- Four of these hold the upper deck of a robot's chassis above the lower one. The upper deck carries a mast with a figure and a loaded tray.
- Lower deck: 12 mm steel. Upper deck: 6 mm aluminium. Each has a 6.6 mm hole on the pillar's axis.
- A battery pack 75 mm high, held down by a 1.5 mm strap, must slide out between the decks. Keep the decks under 100 mm apart, as weight should lie low.
- The pack's front face is 10 mm behind the axis of the nearest pillars.
- Load: about 300 N along the axis, pull or push, when a guest leans on the tray.
- Dry interior; 600 a year.

At 85 mm long, the pillar leaves 8.5 mm above the strapped pack, enough to slide it out, and doesn't raise the mast more than needed.

I take 14 mm hexagon bar in free-cutting steel. A spanner can hold it anywhere while the screws are tightened, and no flats have to be milled. Its corners reach 8.1 mm from the axis, so it stays clear of the pack.

Each end is faced square and tapped M6, 15 mm deep. That takes an M6 × 20 screw through the thick deck or an M6 × 16 through the thin one, and as both ends are alike it can't be fitted upside down. The drill runs 4 mm past the thread. The load is small: 300 N on an M6 screw's 20 mm² is 15 MPa. Zinc plating is enough indoors.

The part in CadQuery (millimetres):

```python
"""Long pillar."""

import math
import cadquery as cq

PILLAR_AF = 14
LONG_PILLAR = 85
PILLAR_THREAD = 15

length = LONG_PILLAR

across = PILLAR_AF / math.sqrt(3)
bore = (
    cq.Workplane("XZ")
    .polyline([
        (0, 0),
        (3, 0),
        (3, PILLAR_THREAD),
        (2.5, PILLAR_THREAD),
        (2.5, PILLAR_THREAD + 4),
        (0, PILLAR_THREAD + 5.5),
    ])
    .close()
    .revolve(360, (0, 0, 0), (0, 1, 0))
)
post = (
    cq.Workplane("XY")
    .polygon(6, 2 * across)
    .extrude(length)
    .cut(bore)
    .cut(bore.mirror("XY").translate((0, 0, length)))
)

result = post
```
